A steering belt runs under a bridge that is open at both ends. This part closes one end against fingers, stones and splashes, and comes off for belt inspection.

Take the deck's top face, midway between two cross tubes, as datum.
- The tubes' facing sides are 180 mm apart, and the tubes are 40 mm high.
- The bridge stands on the tubes. Its opening is 182 mm wide, and its top face is 118 mm above the deck.
- The deck has two M6 threads, 60 mm either side of the middle and 16 mm out from the bridge's end.
- A window in the deck begins 35 mm out from the bridge's end.
- The part is lowered in from above, and the same piece must suit both ends.
- It carries no load but a knock. Yearly need: 400.

This is an L of 2 mm S235 sheet with one bend: a wall that covers the opening and a foot for the two screws. Sheet that thin stands up to a knock and needs no ribs at this size.

The wall is 118 mm high, so it reaches from the deck to the bridge's top face. Its width follows from the tubes, since it has to drop between them: 174 mm leaves 3 mm each side. Above the tubes, that leaves 4 mm slits in the 182 mm opening, too narrow for a finger.

The foot turns outward, where a key reaches the screws with the bridge in place. It is 25 mm long and ends short of the deck's window. Two 6.6 mm holes, 15 mm from the wall's inner face, keep the wall 1 mm off the bridge. The screen is symmetrical, so one piece serves both ends. It is laser-cut, folded and powder coated.

The model, in build123d:

```python
"""Belt screen. Closes an end of the steering bridge."""

import math
from build123d import *

BRIDGE_Z = 504
SCREEN_SCREWS = [(15, -60), (15, 60)]
BEND_R = {2: 2.5, 3: 3.5, 4: 5, 5: 6}  # inner radius by thickness
FRONT_LOW = 390
CUT = Mode.SUBTRACT
UP = (0, 0, 1)


def front(y):
    """Sketch plane (x, z) at y, facing -y."""
    return Plane.XZ.offset(-y)


def outline(corners):
    """The face inside a polygon whose corners are rounded."""
    points, marks, edges = [Vector(*c[:2]) for c in corners], [], []
    for k, (p, corner) in enumerate(zip(points, corners)):
        r = corner[2] if len(corner) > 2 else 0
        a, b = (points[k - 1] - p).normalized(), (points[(k + 1) % len(points)] - p).normalized()
        half = math.radians(a.get_angle(b)) / 2
        marks.append([p + a * r / math.tan(half), p + (a + b).normalized() * (r / math.sin(half) - r), p + b * r / math.tan(half)] if r else [p])
    for mark, following in zip(marks, marks[1:] + marks[:1]):
        if len(mark) == 3:
            edges.append(Edge.make_three_point_arc(*mark))
        if (following[0] - mark[-1]).length > 1e-6:
            edges.append(Edge.make_line(mark[-1], following[0]))
    return Face(Wire(edges))


def disc(d, at=(0, 0)):
    return Face(Wire.make_circle(d / 2, Plane((*at, 0))))


def pad(plane, sketch, amount, mode=Mode.ADD):
    """Extrudes an outline or a face from a plane."""
    extrude(plane * (outline(sketch) if isinstance(sketch, list) else sketch), amount, dir=plane.z_dir, mode=mode)


def bosses(plane, points, d, amount, mode=Mode.ADD):
    extrude([plane * disc(d, p) for p in points], amount, dir=plane.z_dir, mode=mode)


def holes(plane, points, d, depth):
    bosses(plane, points, d, depth, CUT)


def folded(path, t, r=None):
    """The section of sheet t thick that lies to the left of a path, bent to the inner radius r."""
    r, points, near, far = r or BEND_R[t], [Vector(*p) for p in path], [], []
    ways = [(b - a).normalized() for a, b in zip(points, points[1:])]
    for p, a, b in zip(points, ways[:1] + ways, ways + ways[-1:]):
        turn, q = a.cross(b).Z, p + Vector(UP).cross(a + b) * t / (1 + a.dot(b))
        near.append((p.X, p.Y, 0 if abs(turn) < 1e-9 else r + t * (turn > 0)))
        far.append((q.X, q.Y, 0 if abs(turn) < 1e-9 else r + t * (turn < 0)))
    return near + far[::-1]


with BuildPart() as screen:
    pad(front(87), folded([(0, BRIDGE_Z + 4 - FRONT_LOW), (0, 0), (25, 0)], 2), 174)
    holes(Plane.XY, SCREEN_SCREWS, 6.6, 2)

result = screen.part
```
